For a servo motor's holding brake we need the hub that joins the friction disc to the shaft. Zero is the shoulder on the shaft that the hub stands against.

From there the seat is 22.02 ±0.005 mm across and 16.5 mm long. A key, 6 mm wide and 14 mm long, is centred at 8 mm, with its top 13.5 mm from the axis. The disc is steel, 1.9 mm thick, and runs between 13.5 and 15.7 mm. It must turn with the hub and slide along it; its hole is cut to suit you, up to 45 mm. The armature starts at 17 mm and mustn't be touched. A fixed plate round the hub has a 46 mm hole.

Torque is 11 N m at most, in both directions, and the hub itself must have no play on the shaft. Speed goes up to 5000 rpm. 20,000 a year.

Splines carry the disc, since they drive it and let it slide. Cutting them would be the dearest step, so the hub is pressed and sintered in steel with splines and keyway in the tool. Only the bore and the lead-ins are turned afterwards.

There are twelve straight-sided teeth, from 36 to 40 mm across. The disc touches each over about 2.2 x 1.9 mm, which at 11 N m means about 12 MPa. The 40 mm tips clear the fixed plate by 3 mm all round.

A sintered keyway isn't exact enough to be free of play. So the bore, 22 mm JS6, is a light press fit, 0.009 to 0.031 mm tight, which I expect to hold over 20 N m at its loosest. The key only backs it up, in a keyway 6.2 mm wide that it always enters.

The length is 16 mm, 1 mm short of the armature. Chamfers lead the shaft in at one end and the disc on at the other.

The part in build123d (millimetres):

```python
"""Brake hub."""

import math
from build123d import *

LEAD_IN = 0.5
KEY_TIGHT = 0.02
SHAFT_D = 22
KEY, KEY_AT, KEYWAY_DEPTH = (8, 7, 32), -42.5, 4
CORE_SEAT_D = 26
HUB_SEAT_D = 22
CORE_AT, SHEET, SHEETS = 36, 0.5, 90
STACK = SHEET * SHEETS
CORE_KEY, KEY_HEADROOM = (8, 7, 40), 0.3
BRAKE_L = 22
BRAKE_BACK_AT = 138
AIR_GAP = 0.25
ARMATURE_T = 5
SPLINES = 12
SPLINE_ROOT_D = 36
SPLINE_D = 40
HUB_L = 16
HUB_CLEAR = 1
HUB_KEY = (6, 6, 14)
HUB_KEYWAY_DEPTH = 3.5
HUB_KEYWAY_R = 0.3
HUB_KEY_PLAY = 0.2  # the keyway stays as sintered; the press fit holds the hub without backlash, and the key backs it up
BRAKE_AT = BRAKE_BACK_AT - BRAKE_L
ARMATURE_AT = BRAKE_AT - AIR_GAP - ARMATURE_T
HUB_AT = ARMATURE_AT - HUB_CLEAR - HUB_L


def half_section(*points):
    """A closed (radius, z) outline, to be revolved about z; a third number rounds that corner."""
    with BuildSketch(Plane.XZ) as section:
        Polygon(*(point[:2] for point in points), align=None)
        for radius, z, corner in (point for point in points if len(point) == 3):
            fillet(section.vertices().sort_by_distance((radius, z, 0))[0], corner)
    return section.sketch


KEYWAYS = END_KEYWAY, CORE_KEYWAY, HUB_KEYWAY = [  # width, length, middle, floor
    (KEY[0] - KEY_TIGHT, KEY[2], KEY_AT + KEY[2] / 2, SHAFT_D / 2 - KEYWAY_DEPTH),
    (CORE_KEY[0] - KEY_TIGHT, CORE_KEY[2], CORE_AT + STACK / 2, CORE_SEAT_D / 2 - KEYWAY_DEPTH),
    (HUB_KEY[0] - KEY_TIGHT, HUB_KEY[2], HUB_AT + HUB_L / 2, HUB_SEAT_D / 2 - HUB_KEYWAY_DEPTH),
]


def around(points, count):
    """One sector's (x, y) points, repeated round the axis."""
    return [tuple(Vector(x, y).rotate(Axis.Z, 360 * k / count))[:2] for k in range(count) for x, y in points]


def mirrored(points):
    return [(x, -y) for x, y in points] + points[::-1]


HUB_KEYWAY_X = HUB_KEYWAY[3] + HUB_KEY[1] + KEY_HEADROOM


def spline_outline(play=0):
    """Twelve straight-sided teeth; the disc's hole is larger by the play."""
    root, tip = SPLINE_ROOT_D / 2 + play, SPLINE_D / 2 + play
    return around(mirrored([(root * math.cos(math.radians(9)), 2.5 + play), (tip, 1.7 + play)]), SPLINES)


def hub_keyway():
    with BuildSketch() as keyway:
        RectangleRounded(HUB_KEYWAY_X, HUB_KEY[0] + HUB_KEY_PLAY, HUB_KEYWAY_R, align=(Align.MIN, Align.CENTER))
    return keyway.sketch


bore = HUB_SEAT_D / 2
with BuildPart() as hub:
    with BuildSketch():
        Polygon(*spline_outline(), align=None)
        Circle(bore, mode=Mode.SUBTRACT)
        add(hub_keyway(), mode=Mode.SUBTRACT)
    extrude(amount=HUB_L)
    # lead-ins for the disc and for the shaft
    revolve(half_section((SPLINE_D / 2 - LEAD_IN, HUB_L), (SPLINE_D / 2 + 1, HUB_L - LEAD_IN - 1), (SPLINE_D / 2 + 1, HUB_L)), Axis.Z, mode=Mode.SUBTRACT)
    revolve(half_section((bore + LEAD_IN, 0), (bore - 1, LEAD_IN + 1), (bore - 1, 0)), Axis.Z, mode=Mode.SUBTRACT)

result = hub.part
```
